A steel guide rail is held on top of a 460 mm aluminium barrel by two rows of M3 × 8 screws, and this part gives one row its threads. Each row has 18 screws at 25 mm pitch, the first 17.5 mm from the barrel's end. The part lies in a slot along the barrel, 6.4 mm wide and 3.6 mm high. Above the slot is a 3.4 mm wide opening between lips 1.5 mm thick. The screws reach 4.5 mm below the lips' top face. Caps close both ends of the barrel. Each screw needs about 1.25 kN of clamping force, and a side load on the carriage adds up to 300 N. It goes in by hand from the barrel's end, in a dry factory hall. We need 8,000 a year.

Eighteen threads at a fixed pitch suggest one long strip, not loose nuts that must be lined up one by one. Bright S235 flat bar already has the right section, so it is only sawn, drilled, tapped and zinc plated.

The section is 6 × 3 mm. That leaves 0.4 mm of play in width and 0.6 mm in height, so it slides the whole length of the slot. It still bears on 1 mm of lip at each side. Three millimetres use all of the screw's reach below the lips and give six turns of M3 thread. At 1,550 N the load over π × 3 × 3 mm is about 55 MPa, which mild steel takes.

The length is 459.6 mm, so the strip can't hold a cap off the barrel. The long edges are rounded by 0.3 mm.

The part in FreeCAD (millimetres):

```python
"""Nut strip. Y runs along the barrel; the origin is in the middle of the strip, not at the barrel's end."""

import FreeCAD as App
import Part
from FreeCAD import Vector

STROKE = 300
LENGTH = STROKE + 200
CAP_L = 20
BARREL_L = LENGTH - 2 * CAP_L
M3 = (3, 0.5, 2.5)
RAIL_L = BARREL_L - 0.4  # rail and nut strips lie between the caps
RAIL_PITCH = 25
RAIL_HOLES = 18
STRIP_W, STRIP_H = 6, 3  # nut strips

nut = Part.makeBox(STRIP_W, RAIL_L, STRIP_H, Vector(-STRIP_W / 2, -RAIL_L / 2, -STRIP_H / 2))
long_edges = [e for e in nut.Edges if e.Length > RAIL_L - 0.01]
nut = nut.makeFillet(0.3, long_edges)

holes = []
for i in range(RAIL_HOLES):
    y = (i - (RAIL_HOLES - 1) / 2) * RAIL_PITCH
    holes.append(Part.makeCylinder(M3[0] / 2, STRIP_H + 2, Vector(0, y, -STRIP_H / 2 - 1)))
nut = nut.cut(holes)

result = nut
Part.show(result)
```
